A robot is bolted down from above, but the table it stands on can only be bolted from below, on a smaller pattern. This part joins the two.

- Datum: the robot's base axis, x forward, mm.
- Robot foot: 192 square, with four 11 mm holes on a 160 square. The M10 screws pass through 12 mm of foot.
- Two 6 mm dowels locate the foot, at (84, 58) and (84, −58).
- Table: M10 bolts from below on a 120 square.
- The foot should hide the part; cables leave behind it.
- Loads: tipping moment taken as 800 N m; 1.2 kN m of twist if the base joint hits its stop.
- The robot must come off and go back in the same place.
- 1,500 a year.

Both sets of bolts need threads in the plate, so its thickness follows from them. In 12 mm of S235 an M10 gets eight turns. A 22 mm foot screw passes 12 mm of foot, goes 10 mm into the plate and ends 2 mm above the table.

Tipping pulls hardest on the closer table pattern, and there across a corner: 800/0.17 = 4.7 kN on one bolt, which is light for an M10. The stop's twist asks 1,200/(4 × 0.085) = 3.5 kN of grip at each table bolt. A bolt tightened to 25 kN grips 3.75 kN at a friction of 0.15, so they must be torqued properly.

The plate is 186 mm square, at least 3 mm inside the foot all round, with 8 mm corners. Two reamed 6 mm holes hold the dowels, so the robot returns to its place. The blank is laser cut, then tapped, reamed and blackened.

The model, in FreeCAD:

```python
"""Mounting plate."""

import FreeCAD as App
import Part
from FreeCAD import Vector

FOOT_HOLES = 160


def corners(u, v):
    return [(-u, -v), (u, -v), (u, v), (-u, v)]


def machine(part, cuts):
    """Takes the machined features off the part that is being built."""
    tools = []
    for name, places, d, depth in cuts:
        for u, v in places:
            tools.append(Part.makeCylinder(d / 2, depth, Vector(u, v, MOUNT_HIGH), Vector(0, 0, -1)))
    return part.cut(tools)


FOOT_BOLTS, FOOT_DOWELS = corners(FOOT_HOLES / 2, FOOT_HOLES / 2), [(84, -58), (84, 58)]
MOUNT_HIGH, MOUNT_SIZE = 12, 186
MOUNT_CUTS = [
    ("foot bolts", FOOT_BOLTS, 10, MOUNT_HIGH + 3.5),
    ("table bolts, from below", corners(60, 60), 10, MOUNT_HIGH + 3.5),
    ("dowel holes", FOOT_DOWELS, 6, MOUNT_HIGH + 1),
]

flat = Part.makeBox(MOUNT_SIZE, MOUNT_SIZE, MOUNT_HIGH, Vector(-MOUNT_SIZE / 2, -MOUNT_SIZE / 2, 0))
upright = [e for e in flat.Edges if abs(e.CenterOfMass.z - MOUNT_HIGH / 2) < 1e-6]
flat = flat.makeFillet(8, upright)

result = machine(flat, MOUNT_CUTS)
Part.show(result)
```
